- Closes off live connections on the underside of a battery's base tray against fingers and water jets (IP55).
- Datum: the tray's flat underside, midway between two M4 studs that stand at y = ±88 and reach 10.5 down.
- To be enclosed: a connector flange from x = -42 to +10 and y = ±73; an earth strap reaching x = +41; screw heads down to 24 below the tray.
- String potential, up to 472 V; keep at least 5.5 of air to the screw heads.
- A soft foam ring, 3 thick, lies between cover and tray and should end up 2 thick.
- Room: the tray's rim is 58 below its underside; the nearest stiffener is at x = +101.
- -10 to +50 °C. Quantity: 20,000 a year.

A deep cup with one open side suits injection moulding, and flame-retardant PC-ABS insulates as well as covers. The cup is 102 x 158 mm outside and 32 mm deep, with 2.5 mm walls and 1.5° of draft so that it leaves the core. Its floor ends up 31.5 mm below the tray, 7.5 mm clear of the screw heads.

Two ears reach out to the studs, outside the seal, so the stud holes need no sealing of their own. Tightening could crush the foam, so each ear has a 2 mm high spacer round its hole. The spacer meets the tray and stops the foam at 2 mm, a third squeezed. The holes are 5.5 mm for M4 studs, which leaves play for the stud positions. The floor's inside corners have a 1.5 mm radius and the outside 4 mm, which keeps the wall even round the bend.

The model, in build123d:

```python
"""Bridge cover. Keeps fingers and water from the live connections under the base; spacers on its ears limit the gasket's squeeze.
z = 0 is the cup's rim, 2 below the tray's underside; the spacers rise from it to the tray."""

from math import radians, tan
from build123d import *

DRAFT = 1
CLEAR = {3: 3.4, 4: 4.5, 5: 5.5, 6: 6.6, 8: 9}  # clearance holes by thread
THIN_SEAL_GAP = 2
POCKET_FLOOR_R = 1.5
BODY_WALL = 2.5
CUP_W = 102
CUP_L = 158
CUP_H = 32
CUP_R = 8
CUP_DRAFT = 1.5
CUP_EAR_Y = 88
CUP_SPACER_D = 10
EAR_W = 22


def block(length, width, r, z0, z1, draft=0, at=(0, 0)):
    """A rounded block that has its full size at z0 and narrows by the draft toward z1."""
    with BuildPart() as part:
        with BuildSketch(Plane((*at, z0), x_dir=(1, 0, 0), z_dir=(0, 0, z1 - z0))):
            RectangleRounded(length, width, r) if r else Rectangle(length, width)
        extrude(amount=abs(z1 - z0), taper=draft)
    return part.part


def turned(*profile, at=(0, 0)):
    """A body of revolution about z, from (radius, z) corners."""
    with BuildPart() as part:
        with BuildSketch(Plane((*at, 0), x_dir=(1, 0, 0), z_dir=(0, -1, 0))):
            with BuildLine():
                Polyline(*profile, close=True)
            make_face()
        revolve(axis=Axis((*at, 0), (0, 0, 1)))
    return part.part


def peg(d, z0, z1, draft=0, at=(0, 0)):
    """A round boss or core that has its full size at z0."""
    return turned((0, z0), (d / 2, z0), (d / 2 - abs(z1 - z0) * tan(radians(draft)), z1), (0, z1), at=at)


def roots(part, z, side=1):
    """The edges at which ribs, bosses and walls rise from a moulding's face at z; side is the way that they rise."""
    faces = part.faces()
    floors = [face for face in faces.filter_by(Plane.XY).filter_by_position(Axis.Z, z - 0.01, z + 0.01) if face.normal_at().Z * side > 0]
    rising = {edge for face in faces if (face.center().Z - z) * side > 0.01 for edge in face.edges()}
    return ShapeList(edge for face in floors for edge in face.edges() if edge in rising)


def holes(d, points, plane=Plane.XY, reach=10):
    """Punches through a sheet that lies on the plane."""
    with BuildPart() as part:
        with BuildSketch(plane):
            with Locations(*points):
                Circle(d / 2)
        extrude(amount=reach, both=True)
    return part.part


def cut(*tools):
    add(tools, mode=Mode.SUBTRACT)


def pair(x=0, y=0, about=(0, 0)):
    return [(about[0] - x, about[1] - y), (about[0] + x, about[1] + y)]


with BuildPart() as part:
    add(block(CUP_W, CUP_L, CUP_R, 0, -CUP_H, CUP_DRAFT))
    fillet(part.edges().group_by(Axis.Z)[0], POCKET_FLOOR_R + BODY_WALL)
    add(block(EAR_W, 2 * (CUP_EAR_Y + CUP_R), 6, 0, -BODY_WALL, DRAFT))
    add([peg(CUP_SPACER_D, 0, THIN_SEAL_GAP, DRAFT, p) for p in pair(y=CUP_EAR_Y)])
    cut(block(CUP_W - 2 * BODY_WALL, CUP_L - 2 * BODY_WALL, CUP_R - BODY_WALL, 0, BODY_WALL - CUP_H, CUP_DRAFT), holes(CLEAR[5], pair(y=CUP_EAR_Y)))
    fillet(roots(part, BODY_WALL - CUP_H), POCKET_FLOOR_R)

result = part.part
```
